The lift of a robot is driven by an upright ball screw of Ø25. If it overruns its upper end, the rising nut must meet something soft before it strikes the metal plate above.

- The plate's flat underside is round about the screw, Ø78.
- The nut's flange is Ø74, cut to 49 mm wide. At the top of the controlled travel its face is 10 mm below the plate.
- Contact must not begin until the nut has gone 2 mm further.
- Contact happens at setting-up speed; the drive can then push with up to 3,000 N.
- The screw turns and must not be touched.
- Oil mist from the screw's grease; 400 needed a year.

The gap decides the thickness: 10 mm less 2 mm of free overrun leaves 8, which is a stock sheet. NBR stands the grease.

A flat ring is enough, since the contact is slow. It is 76 mm outside, 1 mm inside the plate's edge all round, and reaches beyond the flange's edge. The 48 mm bore leaves 11.5 mm to the turning screw, so the rubber has room to bulge.

The flange's two ends and the ring overlap on about 1,150 mm², less than the full ring because of the flats and screw holes. At 3,000 N that gives about 2.6 MPa, which the rubber can take for a short stall.

It is cut on a steel-rule die and glued to the plate, so it needs no screw holes.

The model, in CadQuery:

```python
"""Lift buffer."""

import cadquery as cq

LIFT_BUFFER = (76, 48, 8)

result = (
    cq.Workplane("XY")
    .circle(LIFT_BUFFER[0] / 2)
    .circle(LIFT_BUFFER[1] / 2)
    .extrude(LIFT_BUFFER[2])
)
```
